Behind an oven's control panel, a box under the deck holds the 230 V relays apart from the pump's bay. Positions are seen from the front, from the cabinet's middle, the deck and the fascia.

- Room: 860 mm wide, 260 mm down. The fascia's folded sides narrow it to 813 mm over the front 11 mm.
- The deck's front lip, 35 mm down, reaches 24 mm behind the fascia. A beam under the deck has legs 1.9 mm thick and 34 mm high, 55 and 93 mm behind the fascia.
- Switchgear sits on the back wall, 148 mm down. A 45 x 60 mm solid-state relay, 30 mm left, must touch a heat sink outside.
- Bushings for 28.6 mm holes: 345 and 225 mm left, 200 mm right, 47 mm down.
- A pump outlet, 44 mm body, faces down 35 mm right, 97 mm behind.
- Pipe bracket, two M4 screws: 135 and 175 mm left, 217 mm down.
- Build rate: 150 a year.

One folded sheet gives back wall, floor and both ends, since the deck and the fascia cover top and front. It is 1.21 mm steel DC01, welded in and powder coated with the cabinet.

The box is 810 mm wide and 237 mm high. Its floor is 150 mm deep and ends in a 16 mm edge turned down against the fascia, for the weld. The ends are 149 mm deep and stop 1 mm short of the fascia, between its folded sides. At 125 mm over their full height they would leave 25 mm open to the fascia. Its folded sides cover 11 mm of that, so at each end a gap 14 mm wide and 200 mm high would let a tool or a loose cable in from the pump's bay to the 230 V wiring. Only the top 38 mm of each end stops at 125 mm, 1 mm behind the deck's front lip and 2 mm below the fascia's folded top edge.

The deck is lowered on from above, so the ends can't fill the space over its lip. A gap 25 mm wide and 34 mm high is left there at each end, and a tool or a loose cable can still get in through it. The deck's designer is asked to weld in a plate 33 mm high and 23 mm deep, between lip and deck, in line with each end. No oven may be wired until its deck has both plates.
 Two slots in each end, 4 mm wide, let the beam's legs through. An 18 mm flange along the top meets the deck.

A 49 x 64 mm window lets the solid-state relay sit directly on its heat sink behind the wall. Its heat then leaves outside the box.

The switchgear's screws cut their threads in 3.2 mm holes. The pipe bracket gets clinch nuts.

CAD program (build123d, mm):

```python
"""Control box. Back wall, floor and ends of the box behind the control panel; the deck is its roof.

Drawn about the middle of the back wall's outer face: x to the left as seen from the front, y up, z to the rear.
The places in capitals count y forward from the cabinet's rear and z up from the ground.
"""

from build123d import *

UP = (0, 0, 1)
DOWN = (0, 0, -1)
REAR = (0, -1, 0)
HINGE_SIDE = (1, 0, 0)
BELOW = (Align.CENTER, Align.CENTER, Align.MAX)
GA20 = 0.91
GA18 = 1.21
GA14 = 1.9
M4_CLEAR = 4.5
PILOT = 3.2
CLINCH_HOLE = 5.4


def grid(xs, ys):
    return [(x, y) for x in xs for y in ys]


def pair(half):
    return (-half, half)


def row(pitch, count, middle=0):
    return [middle + pitch * (k - (count - 1) / 2) for k in range(count)]


CAB_D = 1003
DECK_Z = 783
RIM_LIP = 25
LOOM_HOLE = 28.6
BEAM_W = 40
BEAM_H = 34
BOX_W, BOX_D, BOX_Z0 = 810, 150, 545  # control box
BOX_Y, BOX_Z1 = CAB_D - GA18 - BOX_D, DECK_Z - GA20
BOX_MID = (BOX_Z0 + BOX_Z1) / 2
LIP_CUT = 38  # height of the notch in the ends' upper front corners
BOX_WIRE_HOLES = [(345, 735), (225, 735), (-200, 735)]  # x, z: supply, heaters and fan, signals
STANDOFF_YS = (450, 928)
HANGER_UP = 66
HANGER_SCREW = 20
VALVE_XS, VALVE_Z = (155, 308), 499  # vacuum, vent
HANGER_SCREWS = grid(row(2 * HANGER_SCREW, 2, VALVE_XS[0]), (VALVE_Z + HANGER_UP,))  # x, z
GEAR_Z, DIN_X, DIN_L, RELAY_XS, RELAY_SCREW, SSR_X, SUPPLY_X, SUPPLY_SCREW = 634, 288, 140, (175, 110), 30, 30, -290, 38
SINK_SCREWS = grid(pair(33), pair(38))
GEAR_SCREWS = grid(row(DIN_L - 16, 2, DIN_X), (0,)) + grid(RELAY_XS, pair(RELAY_SCREW)) + grid(row(2 * SUPPLY_SCREW, 2, SUPPLY_X), (0,))
OUTLET_X, OUTLET_Y, OUTLET_D, OUTLET_SCREWS = -35, 905, 44, grid(pair(27), (0,))  # NEMA 6-20R


def at(x, y, z, out=UP, turn=0):
    """A place whose z points along out, with its y upright where it can be."""
    across = HINGE_SIDE if out in (UP, DOWN) else Vector(UP).cross(Vector(out))
    return Plane((x, y, z), across, out).location * Rot(0, 0, turn)


def leg(length, bend, span=None, way=1):
    """One leg of a flange: outside length, from and to along its bend, the same for its flat, and way -1 to bend back."""
    return length, bend, span or bend, way


def flange(side, edge, t, *legs):
    """Legs folded square, one after the other, down from a flat under z = 0. side: degrees from +x; edge: to the first leg's outside."""
    corner, heading = Vector(edge - t / 2, -t / 2), Vector(1, 0)
    with BuildPart() as folded:
        for k, (length, bend, span, way) in enumerate(legs):
            onward = Vector(heading.Y, -heading.X) * way
            centre = corner + (onward - heading) * 1.5 * t
            with BuildSketch(Plane.XZ.offset(-bend[1])):
                with Locations(centre):
                    Circle(2 * t)
                    Circle(t, mode=Mode.SUBTRACT)
                with Locations(centre + (heading - onward) * 1.5 * t):
                    Rectangle(3 * t, 3 * t, mode=Mode.INTERSECT)
            extrude(amount=bend[1] - bend[0])
            straight = length - (2 if k == len(legs) - 1 else 4) * t
            with BuildSketch(Plane.XZ.offset(-span[1])):
                with Locations(corner + onward * (1.5 * t + straight / 2)):
                    Rectangle(*((straight, t) if k % 2 else (t, straight)))
            extrude(amount=span[1] - span[0])
            corner, heading = corner + onward * (length - t), onward
    return folded.part.rotate(Axis.Z, side)


def holes(d, points, depth=8):
    """Drills along z, to subtract: depth is shared out to both sides of each point."""
    with BuildPart() as drills:
        with Locations(*points):
            Cylinder(d / 2, depth)
    return drills.part


w, h = BOX_W / 2, (BOX_Z1 - BOX_Z0) / 2
across, upright = pair(w - 2 * GA18), pair(h - 2 * GA18)
with BuildPart() as box:
    Box(2 * w - 4 * GA18, 2 * h - 4 * GA18, GA18, align=BELOW)
    add(flange(270, h, GA18, leg(BOX_D, across), leg(16, across, way=-1)))
    add(flange(90, h, GA18, leg(18, across)))
    add([flange(side, w, GA18, leg(BOX_D - 1, upright)) for side in (0, 180)])  # 1 short of the fascia
    with Locations((0, h, -BOX_D)):
        Box(BOX_W, 2 * LIP_CUT, 2 * RIM_LIP, mode=Mode.SUBTRACT)  # for the deck's lip and the fascia's top edge
    with Locations(*[(0, h, BOX_Y - y) for y in row(BEAM_W - GA14, 2, STANDOFF_YS[1])]):
        Box(BOX_W, 2 * BEAM_H + 2, 4, mode=Mode.SUBTRACT)  # for the front beam's legs
    with Locations((0, -BOX_MID)):
        add([holes(LOOM_HOLE, BOX_WIRE_HOLES), holes(CLINCH_HOLE, HANGER_SCREWS)], mode=Mode.SUBTRACT)
    with Locations((0, GEAR_Z - BOX_MID)):
        add(holes(PILOT, GEAR_SCREWS), mode=Mode.SUBTRACT)
    with Locations((SSR_X, GEAR_Z - BOX_MID)):
        Box(49, 64, 8, mode=Mode.SUBTRACT)  # the relay reaches through to its heat sink
        add(holes(M4_CLEAR, SINK_SCREWS), mode=Mode.SUBTRACT)
    with Locations(at(OUTLET_X, -h, BOX_Y - OUTLET_Y, REAR)):
        add(holes(OUTLET_D + 0.6, [(0, 0)]), mode=Mode.SUBTRACT)
        add(holes(PILOT, OUTLET_SCREWS), mode=Mode.SUBTRACT)

result = box.part
```
